- Common earth point for three leads inside a robot's base, on the removable rear plate.
- Plate: steel, 2 mm, bare under the bar, with five Ø3.4 holes in a vertical row, 9 mm apart.
- Outer two holes: for fixing the bar.
- Middle three: one lead each, with a ring terminal for M3, 6 mm wide and 0.8 mm thick.
- The base's wall is 10.5 mm from the row on one side.
- A terminal must come off without loosening the bar or the other leads.
- Indoor, dry air. 3,000 a year.

Brass C360 conducts well, doesn't rust at the contact faces and taps cleanly. The bar needs no more than a saw cut and five holes, so it comes from flat stock, 8 × 5 mm, cut to 46 mm.

All five holes are threaded M3 right through, at the plate's 9 mm pitch. Short screws in the outer two hold the bar. In the middle three, M3 × 12 screws are driven through from outside and tightened there. They stand 12 − 2 − 5 = 5 mm proud and act as fixed studs. Terminal and a 2.4 mm nut take 3.2 mm of that, and each lead comes off by its own nut.

A thickness of 5 mm gives ten turns of thread. The 8 mm width carries the whole 6 mm terminal and stays 6.5 mm off the wall. Beyond the end holes 3.5 mm of bar remains.

CAD program (CadQuery, mm):

```python
"""Earth bar."""

import cadquery as cq

EARTH_PITCH = 9
EARTH_BAR = (8, 46, 5)
EARTH_HOLES = [(0, k * EARTH_PITCH) for k in range(-2, 3)]

result = (
    cq.Workplane("XY")
    .box(*EARTH_BAR, centered=(True, True, False))
    .translate((0, 0, -EARTH_BAR[2]))
    .faces(">Z")
    .workplane(origin=(0, 0, 0))
    .pushPoints(EARTH_HOLES)
    .hole(3)
)
```
